A robot's base axis is driven by a motor that stands beside a hollow reducer. This gear takes the motor's torque to the reducer's hollow input hub.

Requirements, measured from the hub's face:
- Hub: face 132 mm across; centring collar 103.96 mm across and 5 mm high; six M6 threads on a 118 mm circle, for class 12.9 screws.
- Mating pinion: module 2, 30 straight teeth, 20° pressure angle, axis 170 mm away, teeth from 0 to 25 mm above the face.
- A fixed 90 mm cable tube passes up the middle.
- Torque up to 375 N m, both ways, at up to 420 rpm.
- Room: 168 mm radius, and 35 mm above the face.
- It runs in grease, in a closed chamber.
- 200 a year.

The 170 mm centres and the 30-tooth pinion leave 140 teeth, on a 280 mm pitch circle. At 375 N m the teeth carry 2.7 kN. With a 20 mm face that is about 150 MPa at the root by Lewis, which case-hardened 16MnCr5 takes with room to spare. The pinion is wider, so the whole face stays in mesh.

I turn the blank from a ring, hob it, harden it and then grind the 104 mm bore, because the bore alone centres the wheel on its collar.

Only the rim needs the full width. Inside 240 mm the wheel is turned down to an 8 mm web, which saves about 3.5 kg of turning mass and sinks the M6 heads below the rim. Six screws at 15 kN preload and 0.12 friction hold 6 × 1.8 × 0.059 = 0.64 kN m. Each tooth is 0.12 mm thin for backlash.

The model, in build123d:

```python
"""Waist wheel."""

import math
from typing import NamedTuple
from build123d import *

def up(z, x=0, y=0):
    return Plane((x, y, z), x_dir=(1, 0, 0), z_dir=(0, 0, 1))


def polar(r, angle):
    return r * math.cos(math.radians(angle)), r * math.sin(math.radians(angle))


def ring(r, count, first=0):
    return [polar(r, first + 360 * k / count) for k in range(count)]


class Holes(NamedTuple):
    """Holes of one size that go in from a face. kind: through, counterbore, reamed, tapped or tapped through."""
    plane: Plane
    at: list
    d: float
    depth: float
    kind: str = "through"
    fine: float = 0

    @property
    def pitch(self):
        return self.fine or PITCHES[self.d]

    @property
    def drilled(self):
        """Depth of the tap drill's full diameter."""
        return self.tapped + (3 if self.kind == "tapped" else 2) * self.pitch

    @property
    def tapped(self):
        """How far the tap goes."""
        return self.depth + (0 if self.kind == "tapped" else 2) * self.pitch


class Gears(NamedTuple):
    module: float
    pinion: int
    wheel: int
    pinion_w: float
    wheel_w: float
    land: tuple  # diameter and length; wider than the teeth, so that the pinion comes out through its seal with the motor
    neck: float
    length: float
    washer: tuple  # the bore that it seals, and its thickness
    pilot: float
    bolt_r: float
    screw: int
    web: float
    recess: float

    @property
    def centres(self):
        return self.module * (self.pinion + self.wheel) / 2


PITCHES = {3: 0.5, 4: 0.7, 5: 0.8, 6: 1, 8: 1.25, 10: 1.5, 12: 1.75, 16: 2, 24: 3}
CLEAR = {3: 3.4, 4: 4.5, 5: 5.5, 6: 6.6, 8: 9, 10: 11, 12: 13.5, 16: 17.5, 24: 26}
POINT = 0.3  # a 118 degree drill's point, in diameters
WAIST_SEAL = (70, 90, 10)
WAIST_GEARS = Gears(2, 30, 140, 25, 20, (WAIST_SEAL[0], 20), 50, 90, (44.4, 5), 104, 59, 6, 8, 240)
BACKLASH = 0.06  # of the module, off each gear


def outline(corners):
    """A closed sketch through (u, v) corners; a third number rounds that corner."""
    if sum(a[0] * b[1] - a[1] * b[0] for a, b in zip(corners, [*corners[1:], corners[0]])) < 0:
        corners = corners[::-1]
    with BuildSketch() as sketch:
        Polygon(*[c[:2] for c in corners], align=None)
        for u, v, radius in (c for c in corners if len(c) > 2):
            fillet(sketch.vertices().sort_by_distance((u, v, 0))[0], radius)
    return sketch.sketch


def disc(d, bore=0, at=((0, 0),)):
    with BuildSketch() as sketch:
        with Locations(*at):
            Circle(d / 2)
            if bore:
                Circle(bore / 2, mode=Mode.SUBTRACT)
    return sketch.sketch


def lathed(profile, plane=Plane.XY):
    """A half section of (radius, z) corners, revolved about the plane's axis."""
    with BuildPart() as part:
        revolve(Plane.XZ * outline(profile), axis=Axis.Z)
    return part.part.moved(plane.location)


def hole_cutters(*patterns):
    """The room that each hole takes. Threads are plain, at the major diameter."""
    cutters = []
    for h in patterns:
        r, profile = h.d / 2, [(0, 0), (h.d / 2, 0), (h.d / 2, -h.depth)]
        if "tapped" in h.kind:
            core = r - h.pitch / 2
            profile[2:] = [(r, -h.tapped), (core, -h.tapped), (core, -h.drilled), (0, -h.drilled - 2 * POINT * core)]
        elif h.kind == "reamed":
            profile += [(r - 0.1, -h.depth), (r - 0.1, -h.depth - 0.5), (0, -h.depth - 0.5 - POINT * (h.d - 0.2))]
        else:
            profile += [(0, -h.depth)]
        cutter = lathed(profile)
        cutters += [cutter.moved(h.plane.location * Pos(u, v)) for u, v in h.at]
    return cutters


def gear_outline(module, teeth):
    """Involute teeth, 20 degrees; one tooth lies on +x."""
    pitch_r = module * teeth / 2
    base_r, root_r, tip_r = pitch_r * math.cos(math.radians(20)), pitch_r - 1.25 * module, pitch_r + module

    def half(r):
        involute = lambda a: math.tan(a) - a
        return math.degrees((math.pi / 2 - BACKLASH) * module / (2 * pitch_r) + involute(math.radians(20)) - involute(math.acos(min(1, base_r / r))))

    with BuildSketch() as sketch:
        with BuildLine():
            for k in range(teeth):
                a, radii = 360 * k / teeth, (root_r, pitch_r, tip_r)
                rising, falling = [polar(r, a - half(r)) for r in radii], [polar(r, a + half(r)) for r in radii[::-1]]
                ThreePointArc(*rising)
                Line(rising[-1], falling[0])
                ThreePointArc(*falling)
                Line(falling[-1], polar(root_r, a + 360 / teeth - half(root_r)))
        make_face()
    return sketch.sketch


def wheel_holes(g):
    return Holes(up(g.web), ring(g.bolt_r, 6), CLEAR[g.screw], g.web)


g = WAIST_GEARS

with BuildPart() as wheel:
    extrude(gear_outline(g.module, g.wheel), amount=g.wheel_w)
    extrude(up(g.web) * disc(g.recess), amount=g.wheel_w, mode=Mode.SUBTRACT)
    add(lathed([(0, 0), (g.pilot / 2 + 0.6, 0), (g.pilot / 2, 0.6), (g.pilot / 2, g.web), (0, g.web)]), mode=Mode.SUBTRACT)
    add(hole_cutters(wheel_holes(g)), mode=Mode.SUBTRACT)

result = wheel.part
```
